- Carries the free-end bearing of a long ball screw, inside the front end plate of a router's base.
- Datum: the end plate's inner face, below the screw's axis.
- End plate: 6 mm thick, with two slots 12.2 x 6.2 mm, 96 mm apart, centred 30 mm below the axis.
- Bearing housing: foot 60 mm wide and 20 mm long, its middle 78 mm from the plate. Two M6 screws 46 mm apart pass down through it to flange nuts, 14.2 mm across.
- The foot and a 2 mm shim put the axis 27 mm above the seat. The shim is picked at fitting, from 1 to 3 mm, to set the height.
- The housing must move 2 mm each way across the screw to be set in line.
- A 6 mm gusset supports the middle from below.
- Load: half of a 1.6 kg screw. The bearing floats, so there is no thrust.
- 20 a year.

The load is about 8 N, so position matters more than strength. I use laser-cut 6 mm S235, which fills the end plate's slots: two 12 mm tabs, 6 mm long, set height and squareness before welding. With the slots centred 30 mm below the axis, the top face lies at 27 mm, as the housing and shim need.

The plate is 120 mm wide and 104 mm deep. The housing's foot ends 88 mm from the end plate, which leaves 16 mm beyond it.

The two screw holes are slots, 6.6 mm wide and 10.6 mm long across the axis. An M6 screw moves 2 mm each way in them, so the bearing can follow the screw if welding has left the shelf up to 2 mm to one side. An error in height is taken up by the shim's thickness. The nuts run beside the gusset: their edges stay more than 10 mm from it even at the slot's end.

The part in CadQuery (millimetres):

```python
"""Bearing shelf."""

import cadquery as cq

PLATE = 6
CLEAR = {3: 3.4, 4: 4.5, 5: 5.5, 6: 6.6}


def grid(xs, ys):
    return [(x, y) for x in xs for y in ys]


def pair(middle, apart):
    return (middle - apart / 2, middle + apart / 2)


BEARING_W = 8
HOUSING_BOLTS = 46
BASE_L = 1200
X_SCREW_L = 1124
X_FLOAT_Y = BASE_L / 2 + PLATE - X_SCREW_L - BEARING_W / 2
BEARING_SHELF, SHELF_SLOT, BEARING_TAB, BEARING_TAB_XS = (120, 104), CLEAR[6] + 4, 12, pair(0, 96)
FROM_EDGE = (True, False, False)

result = (
    cq.Workplane("XY")
    .box(*BEARING_SHELF, PLATE, centered=FROM_EDGE)
    .pushPoints(grid(BEARING_TAB_XS, [-PLATE]))
    .box(BEARING_TAB, PLATE, PLATE, centered=FROM_EDGE)
    .pushPoints(grid(pair(0, HOUSING_BOLTS), [X_FLOAT_Y + BASE_L / 2]))
    .slot2D(SHELF_SLOT, CLEAR[6])  # the bearing housing is set across in these, and in height by its shim
    .cutThruAll()
)
```
